- Takes a servo motor's torque to the first wheel of a gear drive.
- Datum: the motor's mounting face.
- Motor shaft: 19 mm, 35 mm long, key 6 mm wide from 7 to 32 mm.
- Wheel: 105 teeth, module 1, 20 degrees, profile shift -0.3, 54 to 66 mm from the datum; axes 60 mm apart; ratio 7:1.
- Room round the axis: 36 mm across up to 14 mm from the datum, 38 mm up to 44 mm, then 28 mm.
- A ball bearing, 8 x 22 x 7 mm, sits in the housing from 68 to 75 mm.
- Peak torque 3.8 N m, both ways; 3,000 rpm.
- Greased gear room.
- 300 pieces yearly.

The wheel lies 60 mm from the motor, beyond the shaft's end, so the pinion has to be an extension. A 32 mm hub takes the shaft, a slim neck leads on, and the teeth stand from 53 to 67 mm. On its own, the tooth force of 3.8 / 0.0075 = 510 N would bend the motor's shaft with a 60 mm lever. An 8 mm journal at the tip therefore runs in the bearing, right beside the mesh.

Fifteen teeth give the ratio. A shift of +0.3 thickens their roots and matches the wheel. The neck is 12.5 mm, below the 13.1 mm root, so the hob runs out freely; torsion there is only 10 N/mm².

The keyway ends in a relief of 26 mm, where the slotting tool's chips can break off. An M5 screw opposite the key stops the pinion from creeping.

The steel is 16MnCr5 with case-hardened teeth. Bore and journal are ground true to them afterwards.

CAD program (CadQuery, mm):

```python
"""Motor pinion. Keyed on the motor's shaft; its tip runs in a bearing of the body, next to the mesh. The hob runs out in the neck behind its teeth, the keyway in a relief near the end of the bore"""

import math
import cadquery as cq

DEEP_GROOVE = {608: (8, 22, 7, 12.5), 6001: (12, 28, 8, 17.1), 6205: (25, 52, 15, 33.6)}  # bore, outside, width, inner ring
SERVO_80_SHAFT = 19
SERVO_80_REACH = 35
QUENCH_CORNER = 0.5  # radius in keyways, and in the grooves and steps of hardened pieces
FAST_MODULE, FAST_TEETH, FAST_Z, BACKLASH = 1, (15, 105), (54, 66), 0.06
PINION_SHIFT = 0.3
GEAR_FLOOR = 68


def polar(radius, angle):
    return radius * math.cos(math.radians(angle)), radius * math.sin(math.radians(angle))


def gear_outline(plane, module, teeth, shift=0):
    """Involute teeth of 20 degrees, one of them on +x."""
    pitch, angle = module * teeth / 2, math.radians(20)
    base, root, tip = pitch * math.cos(angle), pitch + (shift - 1.25) * module, pitch + (shift + 1) * module
    thick = module * (math.pi / 2 + 2 * shift * math.tan(angle)) - BACKLASH
    start = max(base, root)

    def half(r):
        a = math.acos(min(base / r, 1))
        return math.degrees(thick / (2 * pitch) + math.tan(angle) - angle - math.tan(a) + a)

    middle = (start + tip) / 2
    gear = plane.moveTo(*polar(min(root, start), -half(start)))
    for k in range(teeth):
        mid = 360 * k / teeth
        if root < start:
            gear = gear.lineTo(*polar(start, mid - half(start)))
        gear = (
            gear.threePointArc(polar(middle, mid - half(middle)), polar(tip, mid - half(tip)))
            .threePointArc(polar(tip, mid), polar(tip, mid + half(tip)))
            .threePointArc(polar(middle, mid + half(middle)), polar(start, mid + half(start)))
        )
        if root < start:
            gear = gear.lineTo(*polar(root, mid + half(start)))
        gear = gear.lineTo(*polar(root, mid + 360 / teeth - half(start)))
    return gear.close()


PINION_TEETH = (FAST_MODULE, FAST_TEETH[0], PINION_SHIFT, FAST_Z[0] - 1, FAST_Z[1] + 1)


def tip_diameter(module, number, shift, *span):
    return module * (number + 2 + 2 * shift)


def cut_teeth(body, module, number, shift, start, end):
    blank = cq.Workplane("XY", origin=(0, 0, start)).circle(tip_diameter(module, number, shift) / 2 + 1)
    gaps = gear_outline(blank, module, number, shift).extrude(end - start)
    return body.cut(gaps)


PINION_HUB, PINION_NECK, PINION_BORE = 32, 12.5, (SERVO_80_SHAFT + 0.02, 6, SERVO_80_REACH + 0.5)
PINION_JOURNAL = (DEEP_GROOVE[608][0] - 0.01, PINION_TEETH[4], GEAR_FLOOR + DEEP_GROOVE[608][2])
PINION_KEYWAY = (6, SERVO_80_SHAFT / 2 + 2.8, PINION_BORE[1], SERVO_80_REACH - 3)
PINION_RELIEF = (PINION_BORE[0], 26, SERVO_80_REACH - 5.5, SERVO_80_REACH - 2)
PINION_UNDERCUT = (PINION_BORE[0], 21, SERVO_80_REACH - 3, PINION_BORE[2])

q = QUENCH_CORNER
hub, neck, journal = PINION_HUB / 2, PINION_NECK / 2, PINION_JOURNAL[0] / 2
tip = tip_diameter(*PINION_TEETH) / 2
bottom, shoulder, top = PINION_BORE[1], SERVO_80_REACH + 4, PINION_JOURNAL[2]
teeth_start, teeth_end = PINION_TEETH[3:]

# Hub, neck, teeth and journal
pinion = (
    cq.Workplane("XZ")
    .moveTo(0, bottom)
    .lineTo(hub - 0.5, bottom)
    .lineTo(hub, bottom + 0.5)
    .lineTo(hub, shoulder - 4.5)
    .lineTo(hub - 4.5, shoulder)
    .lineTo(neck + q, shoulder)
    .tangentArcPoint((-q, q))
    .lineTo(neck, teeth_start - q)
    .tangentArcPoint((q, q))
    .lineTo(tip, teeth_start)
    .lineTo(tip, teeth_end)
    .lineTo(journal + q, teeth_end)
    .tangentArcPoint((-q, q))
    .lineTo(journal, top - 0.5)
    .lineTo(journal - 0.5, top)
    .lineTo(0, top)
    .close()
    .revolve(360, (0, 0), (0, 1))
)
pinion = cut_teeth(pinion, *PINION_TEETH)

# Bore, with its relief and undercut
bore, relief, undercut = PINION_BORE[0] / 2, PINION_RELIEF[1] / 2, PINION_UNDERCUT[1] / 2
pinion = pinion.cut(
    cq.Workplane("XZ")
    .moveTo(0, bottom)
    .lineTo(bore, bottom)
    .lineTo(bore, PINION_RELIEF[2])
    .lineTo(relief - q, PINION_RELIEF[2])
    .tangentArcPoint((q, q))
    .lineTo(relief, PINION_RELIEF[3] - q)
    .tangentArcPoint((-q, q))
    .lineTo(undercut, PINION_RELIEF[3])
    .lineTo(undercut, PINION_UNDERCUT[3] - q)
    .tangentArcPoint((-q, q))
    .lineTo(0, PINION_UNDERCUT[3])
    .close()
    .revolve(360, (0, 0), (0, 1))
)

# Keyway toward +x
width, radius, z0, z1 = PINION_KEYWAY
pinion = pinion.cut(
    cq.Workplane("XY", origin=(0, 0, z0))
    .box(radius, width, z1 - z0, centered=(False, True, False))
    .edges("|Z")
    .fillet(QUENCH_CORNER)
)

# Screw hole, on the side away from the key
pinion = pinion.cut(
    cq.Workplane("YZ", origin=(-SERVO_80_SHAFT / 2 - 7, 0, 20)).circle(5 / 2).extrude(8)
)

result = pinion
```
